- Job: the mouth of a toy spider, with two feelers (palps) in front. It also carries the two eye lamps from below.
- Coordinates: z from the floor, x from the middle, the nose toward -y.
- Seat: a chassis boss at z = 17.7. A boss of the upper shell comes down to z = 19.0. One 2.3 mm screw joins them at (0, -24.5).
- Two chassis pegs, 1.8 mm across, at x = ±3.4, y = -24.5.
- Lamps: 3 mm across, axes along y at x = ±3, z = 20.8. Their flanges are 3.8 mm across, from y = -29.2 to -28.2. The upper shell holds their top halves.
- A lamp wire crosses at y = -27.6, z = 19.55.
- Openings for the palps: x = 5.7 to 11.7 each side, up to z = 22.9.
- Children from three years will pull and bend the palps.
- 100,000 a year.

Children will bend the palps, so the whole piece is moulded in semi-rigid PVC, which gives where a rigid plastic would snap. Mouth and palps are one piece, with no joint to pull apart.

A foot 1.3 mm thick fills the gap between the two bosses, so the nose screw clamps it. Holes of 1.9 mm over the pegs stop it from turning.

The top face lies at z = 20.8, the lamps' centre line. Each lamp drops into a half-round cradle of 3.06 mm, and a wider groove takes its flange and fixes it lengthwise. A notch between the rear ends of the cradles lets the lamp wire pass.

The palps start at x = ±7.5, inside their openings, rise to a knee and come down to y = -46. They are about 3.2 mm thick at the root and end in balls of 0.82 mm radius, so there is no sharp point. The front of the mouth is curved to a radius of 20 mm.

The model, in FreeCAD:

```python
"""Eye bar. The mouth under the eyes, with the two palps. Two pegs place it, and the nose screw clamps its foot between belly and back."""

import FreeCAD as App
import Part
from FreeCAD import Vector

SIDES = (1, -1)
CLEAR_D = 2.6
NOSE_SCREW_Y = -24.5  # up through the belly and the eye bar into the upper shell
EYE_X = 3
EYE_Z = 20.8
EYE_SEAT_Y = -29.2
LED_D = 3
LED_FLANGE_D = 3.8
LED_FLANGE_T = 1
FACE_HALF, FACE_Z0, FACE_NOSE_Y, FACE_BACK_Y, FACE_R = 9.2, 17.7, -31.7, -27, 20
FACE_PEG, FACE_PEG_D, FACE_FOOT_T, FACE_FOOT_HALF, FACE_FOOT_Y = (3.4, NOSE_SCREW_Y), 1.8, 1.3, 5.4, -22
JUMPER_Y = -27.6
PALP_ROOT, PALP_KNEE, PALP_TIP, PALP_R = (7.5, -29, 20), (7.8, -37.5, 26.5), (8.4, -46, 22), 1.6


def post(x, y, d, z0, z1):
    """A boss, or the pin that cores a hole: d across, from z0 up to z1."""
    return Part.makeCylinder(d / 2, z1 - z0, Vector(x, y, z0))


def pad(x0, x1, y0, y1, z0, z1):
    """A rib, or the blade that cores a slot."""
    return Part.makeBox(x1 - x0, y1 - y0, z1 - z0, Vector(x0, y0, z0))


def eye_cradles():
    """The lamps lie half in the eye bar and half in the upper shell; a groove takes their flanges."""
    seats = ((LED_D + 0.06, FACE_BACK_Y + 0.1, -36), (LED_FLANGE_D + 0.1, EYE_SEAT_Y + LED_FLANGE_T + 0.05, EYE_SEAT_Y - 0.05))
    return [Part.makeCylinder(d / 2, y0 - y1, Vector(s * EYE_X, y0, EYE_Z), Vector(0, -1, 0)) for s in SIDES for d, y0, y1 in seats]


def jumper_notch():
    """The wires from lamp to lamp pass in front of the nose screw's boss."""
    return pad(-EYE_X, EYE_X, JUMPER_Y - 0.7, FACE_BACK_Y + 0.1, FACE_Z0 + FACE_FOOT_T + 0.1, EYE_Z + 1)


def revolved(start, middle, end, corners, center, axis):
    """The solid that an arc sweeps around an axis; the corners close its profile from end back to start."""
    arc = Part.Arc(start, middle, end).toShape()
    sides = Part.makePolygon([end, *corners, start])
    return Part.Face(Part.Wire([arc] + sides.Edges)).revolve(center, axis, 360)


crest, axis_y = PALP_ROOT[2], FACE_NOSE_Y + FACE_R
face = revolved(
    Vector(FACE_R - 0.7, axis_y, FACE_Z0),
    Vector(FACE_R, axis_y, crest),
    Vector(FACE_R - 0.05, axis_y, EYE_Z),
    [Vector(0, axis_y, EYE_Z), Vector(0, axis_y, FACE_Z0)],
    Vector(0, axis_y, 0),
    Vector(0, 0, 1),
)
face = face.common(pad(-FACE_HALF, FACE_HALF, -36, FACE_BACK_Y, FACE_Z0, EYE_Z + 1))
face = face.fuse(pad(-FACE_FOOT_HALF, FACE_FOOT_HALF, FACE_BACK_Y, FACE_FOOT_Y, FACE_Z0, FACE_Z0 + FACE_FOOT_T)).removeSplitter()

for s in SIDES:
    root, knee, tip = (Vector(s * x, y, z) for x, y, z in (PALP_ROOT, PALP_KNEE, PALP_TIP))
    claw = (tip - knee).Length
    along = (tip - knee) * (1 / claw)
    across = along.cross(Vector(0, 0, 1))
    across.normalize()
    up = across.cross(along)

    face = face.fuse(Part.makeCone(PALP_R, PALP_R - 0.2, (knee - root).Length, root, knee - root))
    for joint in (root, knee):
        face = face.fuse(Part.makeSphere(PALP_R + 0.06, joint))
    face = face.fuse(revolved(
        knee + up * 1.2,
        knee + along * (0.45 * claw) + up * 1.65,
        tip + up * 0.7,
        [tip, knee],
        knee,
        along,
    ))
    face = face.fuse(Part.makeSphere(0.82, tip - along * 0.2)).removeSplitter()

nose_hole = post(0, NOSE_SCREW_Y, CLEAR_D, FACE_Z0 - 2, FACE_Z0 + FACE_FOOT_T + 1)
face = face.cut([*eye_cradles(), jumper_notch(), nose_hole])
face = face.cut([post(s * FACE_PEG[0], FACE_PEG[1], FACE_PEG_D + 0.1, FACE_Z0, EYE_Z) for s in SIDES])

result = face.removeSplitter()
Part.show(result)
```
